Four thin tubes meet at this joint in the middle of a robot's lattice trunk, and it must keep them in their exact directions. Datum: the point where their axes cross; x to the right, y up, z forward.

- Tubes: 3 mm across.
- Far ends lie toward: first (−15.4, 37.4, 5.7), second (17.2, 51.4, 50.3), third (−20, −18, 47), fourth (24, −16, 9) mm.
- Order of building: the node is slid onto the first tube. The second then has to be brought in, although its far end is already fixed in place. The third and fourth follow.
- Force in any tube: up to 35 N, push or pull, when a hinge drive stalls.
- The first tube's far end sits in a hinge's driven hub. When that drive stalls, its 0.5 N m bends this tube and two others in the hub.
- As light as possible, since the drives carry it.
- Dry rooms; 600 a year.

The building order is the hard part. Once the node sits on its first tube, the second cannot enter from its far end, which is already fixed. Its socket is therefore a plain hole right through the node, and the tube is pushed in from behind. The other three sockets are blind, so those tubes find their depth by themselves.

Four slanting holes in one small block suit powder printing; the material is PA12. The body is a faceted hull spanned between the sockets' mouths, each 5 mm across the flats, which leaves about 1 mm round a tube. It needs no ribs and carries little spare weight.

Sockets are about 3.15 mm wide, for thin glue to creep in. Each grips at least 6 mm: 35 / (π × 3 × 6) = 0.62 MPa on the glue. Toward the first tube the node runs out in a flat arm, 24 mm long and up to 12 mm broad. It adds weight, but stiffens that tube against the hub's bending. If it took all 0.5 N m, its end would see about 14 MPa, and printed PA12 bears some 45.

The model, in build123d:

```python
"""Node B3. The solid's origin is the point where the tubes' axes cross; the table of nodes is measured from the robot's tool face.

Its tubes lead, in order, to A4k, B1k, D1 and D3; a k marks the hinge hub beside a node.
"""

import math
from build123d import *

TRUNK_ADAPTER = 4
BACK_PANEL = 6
BACK = TRUNK_ADAPTER + BACK_PANEL
MOUTH, HOPPER_R, FLARE = 80, 65, 0.22  # sizes of the hopper behind the trunk; only node A1, which is linked to its roof, needs them
FUNNEL = Pos(0, 5)  # the hopper's axis, from the tool flange's; also for node A1 only
SHEATH = 1.4
STRUT_SIZES, AXLE_SIZES = (5, 4, 3, 2, 2), (5, 4, 3, 3)  # cell by cell, from the root
STRUT_STEP = 2
NODE_WALL, SOCKET_GRIP = 1, 3  # a socket grips so much more than its strut's diameter
GLUE_PLAY, RUN_PLAY = 0.15, 0.3
ROOTS = {"left": (-87, 65, 85), "right": (87, 65, 85), "foot": (0, -100, 85.5), "roof": (-45, 62, MOUTH)}
NODES = {
    "A3": ((0, -34, 140), ("foot",)),
    "A1": ((-52, 41, 225), ("roof", "left", "A3")),
    "A2": ((52, 41, 225), ("right", "A3")),
    "B2": ((31, -2, 224), ("A2k", "A1k")),
    "A4": ((-22, -13, 239), ("A1k", "B2")),
    "B1": ((27, 8, 306), ("A1k", "A2k", "B2")),
    "B3": ((-1, -48, 241), ("A4k", "B1k")),
    "D1": ((-21, -66, 288), ("B1k", "B3", "A4k")),
    "D3": ((23, -64, 250), ("B3", "D1")),
    "D2": ((38, -66, 288), ("B1k", "A4k", "D3")),
    "E3": ((21, -96, 275), ("D2k", "D1k")),
    "E1": ((-22, -98, 307), ("D1k", "E3")),
    "E2": ((30, -97, 318), ("D2k", "E3", "D1k")),
    "F1": ((-7, -126, 291), ("E1k", "E2k")),
    "F2": ((26, -136, 343), ("E2k", "E1k", "F1")),
    "F3": ((25, -144, 283), ("F1", "F2", "E2k")),
    "G2": ((56, -165, 308), ("F2", "F3", "E2k")),
    "G1": ((3, -163, 307), ("F3", "F2", "G2")),
    "G3": ((31, -170, 336), ("F2", "G1", "G2")),
}
FLAT_ARMS = {("A1k", "A4"): (30, 12), ("A1k", "B1"): (26, 9), ("A2k", "B2"): (24, 10), ("A2", "right"): (28, 10), ("A4", "A1k"): (20, 10), ("B3", "A4k"): (24, 12)}  # long and broad
LINK_SHEET = 1.5
LINK_BREADTH = (14, 8)
LINK_TONGUE = (16, 30)
HINGES = {"trunk lift": ("A1", "A2", (-45, 25)), "trunk sway": ("A4", "B1", (-25, 25)), "trunk curl": ("D2", "D1", (-25, 35)), "trunk tip": ("E2", "E1", (-25, 35))}
AXLE_SOCKETS = {"A1": 8, "A2": 8, "A4": 6, "B1": 15, "D2": 7, "D1": 9, "E2": 6.5, "E1": 5.5}  # so long that each knuckle clears its node's struts
KNUCKLES = ((5.5, 17.5), (3.5, 3.5), (3.5, 3.5), (3.5, 3.5))  # each hinge's hubs: from the knuckle's centre toward its node, and away from it
SHEAVES = ((12, 0), (10, 5), (10, 0.5), (10, 4))  # each hinge's sheave on the tendon's middle, and the neck that keeps it clear of its knuckle's struts
SHEAVE_W = 3
EYES, EYE = (("mast", 0), ("B2", 4.2), ("D3", 3.7), ("E3", 3.7)), (4, 1)  # the piece in which each sheath ends, and how far beside its centre; the eye's length and bore
MAST_EAR = 13
UP = (Align.CENTER, Align.CENTER, Align.MIN)
DOWN = (Align.CENTER, Align.CENTER, Align.MAX)


def polar(r, angle, z=0):
    return Vector(r * math.cos(math.radians(angle)), r * math.sin(math.radians(angle)), z)


def tan(angle):
    return math.tan(math.radians(angle))


def circle_of(r, angles, z=0):
    return [polar(r, a, z) for a in angles]


def bore(places, d, depth):
    """Holes that run from each place against its z."""
    with Locations(*places):
        Cylinder(d / 2, depth, align=DOWN, mode=Mode.SUBTRACT)


def side(angle, out=0):
    """A facet: its direction, its distance in the mouth, and its flare."""
    return angle, HOPPER_R + out * math.hypot(1, FLARE), FLARE


def distance(facet, z):
    return facet[1] - facet[2] * (MOUTH - z)


def facet_plane(facet):
    """At a facet's back edge: x round the hopper, y forward, z outward."""
    return Plane(polar(distance(facet, BACK), facet[0], BACK), x_dir=polar(1, facet[0] + 90), z_dir=polar(1, facet[0], -facet[2]))


STRUTS = [(source, name) for name, (_, sources) in NODES.items() for source in sources] + [hinge[:2] for hinge in HINGES.values()]
AXLE_MATE = {p: q for a, b, _ in HINGES.values() for p, q in ((a, b), (b, a))}


def hinge_of(name):
    return next(k for k, hinge in enumerate(HINGES.values()) if name[:2] in hinge)


def cell_of(name):
    return 0 if name in ROOTS else hinge_of(name) + 1 if name.endswith("k") else cell_of(NODES[name][1][0])


def strut_d(name):
    return STRUT_SIZES[cell_of(name)]


def centre(name):
    if name.endswith("k"):
        return centre(name[:-1]) + toward(name[:-1], AXLE_MATE[name[:-1]]) * (AXLE_SOCKETS[name[:-1]] + RUN_PLAY + KNUCKLES[hinge_of(name)][0])
    return Vector(ROOTS[name] if name in ROOTS else NODES[name][0])


def toward(a, b):
    return (centre(b) - centre(a)).normalized()


def neighbours(name):
    return [a if b == name else b for a, b in STRUTS if name in (a, b)]


def set_back(name, far):
    """How far from a node's centre a strut must end to clear the others; in a knuckle a wall keeps the glue from the axle."""
    if name in ROOTS:
        return 0
    r, angles = strut_d(name) / 2, [toward(name, far).get_angle(toward(name, other)) for other in neighbours(name) if other != far]
    clear = (r + 0.2) / tan(min([90, *angles]) / 2)
    if name[:2] not in AXLE_MATE:
        return clear
    slope, wall = math.radians(toward(name, far).get_angle(toward(name, AXLE_MATE[name[:2]]))), NODE_WALL if name.endswith("k") else 0.2
    return max(clear, (AXLE_SIZES[hinge_of(name)] / 2 + wall + r * abs(math.cos(slope))) / math.sin(slope))


def strut_length(a, b):
    return int(((centre(b) - centre(a)).length - set_back(a, b) - set_back(b, a)) // STRUT_STEP * STRUT_STEP)


def strut_end(name, far):
    spare = (centre(far) - centre(name)).length - strut_length(name, far) - set_back(name, far) - set_back(far, name)
    return set_back(name, far) + spare * (0 if name in ROOTS else 1 if far in ROOTS else 0.5)


def along(name, far):
    """From a node's centre: z along a strut, y as nearly toward the front as may be; on a strut that runs back to the hopper, sideways."""
    way = toward(name, far)
    across = link_frame().x_axis.direction if far == "roof" else Vector(1, 0, 0) if far in ROOTS else Vector(0, 0, 1)
    return Plane((0, 0, 0), x_dir=across.cross(way), z_dir=way)


def hexagon_at(plane, flats, z):
    return [plane.from_local_coords(p) for p in circle_of(flats / math.sqrt(3), range(0, 360, 60), z)]


def oblong_at(plane, broad, thick, z):
    return [plane.from_local_coords((a * broad / 2, b * thick / 2, z)) for a in (-1, 1) for b in (-1, 1)]


def socketed(name):
    return [far for far in neighbours(name) if far != AXLE_MATE.get(name)]


def gusset(name, more=()):
    """A faceted block that is spanned between its sockets' mouths, with its flat arms."""
    d, points = strut_d(name), list(more)
    flats = d + 2 * NODE_WALL
    for far in socketed(name):
        if far == "roof":
            points += [p for z in (0, LINK_TONGUE[1]) for p in oblong_at(along(name, far), LINK_BREADTH[1] + 2.4 * NODE_WALL, LINK_SHEET + 2.4 * NODE_WALL, z)]
        else:
            points += [p for z in (0, strut_end(name, far) + SOCKET_GRIP + d) for p in hexagon_at(along(name, far), flats, z)]
    ConvexPolyhedron(points)
    for (near, far), (length, broad) in FLAT_ARMS.items():
        if near == name:
            ConvexPolyhedron([p for z, wide in ((1, d), (0.4 * length, broad), (length, 0.75 * broad)) for p in oblong_at(along(name, far), wide, flats + 0.2, z)])


def sockets(name):
    """A node goes onto its first strut; the others in its own list are pushed in through it. Struts to later nodes have blind sockets."""
    for k, far in enumerate(socketed(name)):
        if far == "roof":
            with Locations(along(name, far).offset(LINK_TONGUE[0])):
                Box(LINK_BREADTH[1] + GLUE_PLAY, LINK_SHEET + GLUE_PLAY, LINK_TONGUE[1], align=UP, mode=Mode.SUBTRACT)
        else:
            with Locations(along(name, far).offset(-15 if name in NODES and far in NODES[name][1][1:] else strut_end(name, far))):
                Cylinder((strut_d(name) + GLUE_PLAY) / 2 + 0.005 * k, 60, align=UP, mode=Mode.SUBTRACT)


def hinge_frame(k):
    """At a hinge's first node: z along the axle, x toward the piece that its tendons come from."""
    a, b, _ = list(HINGES.values())[k]
    back, axis = Vector(0, 0, -1) if k == 0 else centre(EYES[k][0]) - centre(a), toward(a, b)
    return Location(Plane(centre(a), x_dir=back - axis * back.dot(axis), z_dir=axis))


def sheave_at(k):
    return AXLE_SOCKETS[list(HINGES.values())[k][0]] + RUN_PLAY + sum(KNUCKLES[k]) + SHEAVES[k][1] + SHEAVE_W / 2


def eye(k):
    """Where a sheath ends, in its sheave's plane: z toward the sheave."""
    (name, beside), at = EYES[k], Plane(hinge_frame(k))
    spot = Vector(MAST_EAR if k == 0 else at.to_local_coords(centre(name)).X, beside)
    return hinge_frame(k) * Location(Plane(spot + (0, 0, sheave_at(k)), x_dir=(0, 0, 1), z_dir=-spot))


def eye_block(at):
    return [p for z in (-EYE[0] / 2, EYE[0] / 2) for p in hexagon_at(Plane(at), SHEATH + 2.2 * NODE_WALL, z)]


def eye_holes(at):
    """The tendons' bore, and the sheath's seat behind it."""
    bore([at * FLIP], EYE[1], 3 * EYE[0])
    bore([at], SHEATH + GLUE_PLAY, 3 * EYE[0])


def link_frame():
    """On the roof's inner face, over the link's root: y toward its node, z outward."""
    roof = Plane(FUNNEL * Location(facet_plane(side(90))))
    root, end = (roof.to_local_coords(centre(name)) for name in ("roof", "A1"))
    return Location(roof) * Location(Plane((root.X, root.Y, 0), x_dir=(end.Y - root.Y, root.X - end.X, 0), z_dir=(0, 0, 1)))


FLIP = Rot(180, 0, 0)
name = "B3"

eyes = [Pos(-centre(name)) * eye(k) for k, (holder, _) in enumerate(EYES) if holder == name]
with BuildPart() as block:
    gusset(name, [p for at in eyes for p in eye_block(at)])
    if name in AXLE_MATE:
        d, at = AXLE_SIZES[hinge_of(name)], along(name, AXLE_MATE[name])
        ConvexPolyhedron([p for z in (-d, AXLE_SOCKETS[name]) for p in hexagon_at(at, d + 2.3 * NODE_WALL, z)])
        with Locations(at):
            Cylinder((d + GLUE_PLAY) / 2 - 0.01, 60, mode=Mode.SUBTRACT)
    sockets(name)
    for at in eyes:
        eye_holes(at)

result = block.part
```
